- Job: keep a battery from rattling in the backpack of a powered walking frame.
- Datum: the floor of the battery's tray.
- The battery is 132 × 68 mm and 58 high, with 6 mm corners, and weighs 1.15 kg. It lies against this part, since the tray's floor is upright in use.
- The tray's recess is 133 × 69 mm. Its floor has a 60 × 44 mm opening in the middle; the screw heads lie below the floor.
- Two ribs on the closed door stop 59.4 mm above the floor and press on the battery.
- Walking shakes it; the battery is lifted out for service, and this part stays behind, glued to the tray's floor.
- 30 a year.

With the door shut there are 59.4 − 58 = 1.4 mm between battery and tray floor. A hard shim would need that gap to be exact, and trays and doors vary. Foam 2 mm thick is squeezed by 0.6 mm, or 30%, so it keeps pressing the battery against the door's ribs while the gap varies a little.

The pad has the battery's own outline, 132 × 68 mm with 6 mm corners. That leaves 0.5 mm to the recess all round, so it drops in flat, and it spreads the load over all of the floor round the opening. It needs no holes, because the screw heads are sunk.

It is laser cut from sheet. A plain outline needs no tool at 30 a year.

The model, in FreeCAD:

```python
"""Battery pad. z = 0 is the tray's floor; the pad's middle lies at x = 0, y = 165."""

import FreeCAD as App
import Part
from FreeCAD import Vector

BATTERY = (132, 58, 68)
BATTERY_Z = 165

t = 2
r = 6

pad = Part.makeBox(BATTERY[0], BATTERY[2], t, Vector(-BATTERY[0] / 2, BATTERY_Z - BATTERY[2] / 2, 0))
corners = [e for e in pad.Edges if e.BoundBox.ZLength > t / 2]

result = pad.makeFillet(r, corners)
Part.show(result)
```
